Three short barrels in a row make the hinge of a locket. This is the centre one: it belongs to the back half, and the lid's pin turns in it. Dimensions are from the hinge axis and the middle of the hinge.

Requirements:
- Seat: a groove of 1.65 mm diameter about the axis, and the edge of a plate 0.75 mm from the axis. The part is fixed to both by torch.
- The lid's barrels have their inner faces at x = ±1.75. Lid end play at most 0.15 mm.
- Pin: 0.7 mm, plus 5 µm of silver all round. This part gets the same plating. The pin must turn freely with at most 0.05 mm of nominal play, because the catch relies on the hinge's position.
- Worst load: 88 N across the axis, when the open lid is forced back.
- Skin contact, no nickel, silver look.
- 20,000 a year.

The neighbours leave little but the fits to choose. Drawn brass C260 tube of 1.5 mm touches the plate's edge and leaves 0.075 mm round it in the groove for solder.

Sawn square to 3.4 mm, it has 0.05 mm at each end, so the lid's end play is 0.1 mm. The ends are left square because they are the faces that keep the lid from sliding along the pin.

The bore is 0.74 mm. Silver takes 0.01 mm off its diameter and adds 0.01 to the pin's, leaving 0.02 mm of play. A fit that close would not survive the soldering of three separate barrels, so the bore is drilled and reamed in line with the outer ones afterwards.

At 88 N the pin presses on 0.7 × 3.4 mm, which is 37 MPa and easy for brass. The soldered seat is weaker than the tube, and may take a slight set at that load.

CAD program (CadQuery, mm):

```python
"""Middle knuckle."""

import cadquery as cq

TUBE_D = 1.5
MIDDLE_L = 3.4
MIDDLE_BORE = 0.74  # reamed: a close running fit once pin and bore are plated

result = (
    cq.Workplane("YZ")
    .circle(TUBE_D / 2)
    .circle(MIDDLE_BORE / 2)
    .extrude(MIDDLE_L / 2, both=True)
)
```
